A small hatch in a robot's plastic shell covers its service switches. This piece sits behind the shell, carries the hatch and holds it shut. Datum: hatch centre on the outer skin, x along the hatch, z outward, mm.

- Shell: 3 thick, opening 122 x 81; no screws may show outside.
- Hatch leaf: 120 x 79 x 3, flush with the skin, with a 7 mm hinge barrel along its full 79 mm width. Behind it, a 2 mm stiffener of the same width runs from x -49 to 46, and a 9 mm knob boss at x 40 reaches z -9; the frame must clear both.
- Hinge pin: 2 x 100, at x -49, z -5.
- The leaf swings out to 90 degrees and must stop there; its short end then points inward, with its inner face at x -51, down to z -16.
- Shut, it is held by a 6 x 3 disc magnet facing a steel disc at x 55, z -3.
- Switches to reach: x -38 to 35, y ±27. They begin 22 mm behind the skin.
- Indoor use, occasional splashes, 40 a year.

Lugs, a stop and a magnet pocket on one thin frame would need a costly mould, so at 40 a year it is printed in PA12 powder, which needs no supports.

The frame is 146 x 100 x 5 mm. It overlaps the shell by 12 mm at the magnet's end, 10 mm at the hinge's end, where its window runs 2 mm past the opening, and 9.5 mm along the sides, enough to bond it from behind with nothing showing. Its window is 79.8 mm high, so the leaf has 0.4 mm on each side.

Two lugs hold the pin in 2.2 mm holes, where it is glued, as it would otherwise slide out endwise. Between them runs a bar whose face lies at x -51, from z -12 inward. The open leaf's tail reaches z -16, so it lands on 4 mm of the bar at 90 degrees. The bar ends at x -39 and leaves the switches free.

At the other end the leaf rests on the frame itself, where a 6.2 mm pocket takes the magnet flush. The magnet is glued in, or the steel disc would pull it out with the leaf. Nothing reaches deeper than 20 mm.

The part in CadQuery (millimetres):

```python
"""Hatch frame."""

import cadquery as cq

SHELL_T = 3
HATCH_W = 120
HATCH_H = 79
PIVOT = (-49, -5)
CATCH_X = 55

HATCH_PIN_L = 100

w, h, back = HATCH_W / 2, HATCH_H / 2 + 0.4, -SHELL_T

frame = (
    cq.Workplane("XY", origin=(0, 0, back))
    .rect(HATCH_W + 26, HATCH_PIN_L)
    .extrude(-5)
    .edges("|Z")
    .fillet(4)
)
window = (
    cq.Workplane("XY", origin=(0, 0, back))
    .moveTo(-w - 3, -h)
    .rect(CATCH_X - 6 + w + 3, 2 * h, centered=False)
    .extrude(-5)
)
frame = frame.cut(window)

for y in (h, -HATCH_PIN_L / 2):  # lugs for the pin
    lug = cq.Workplane("XY", origin=(PIVOT[0] - 5, y, -20)).box(
        15, HATCH_PIN_L / 2 - h, 20 + back, centered=False
    )
    frame = frame.union(lug)

# stops the hatch's tail when it stands open
stop = cq.Workplane("XY", origin=(PIVOT[0] + PIVOT[1] + SHELL_T, -h, -20)).box(
    12, 2 * h, 8, centered=False
)
frame = frame.union(stop)

pin_hole = cq.Workplane("XZ").center(*PIVOT).circle(2.2 / 2).extrude(HATCH_PIN_L, both=True)
catch_hole = cq.Workplane("XY", origin=(CATCH_X, 0, back)).circle(6.2 / 2).extrude(-3)
frame = frame.cut(pin_hole).cut(catch_hole)

result = frame
```
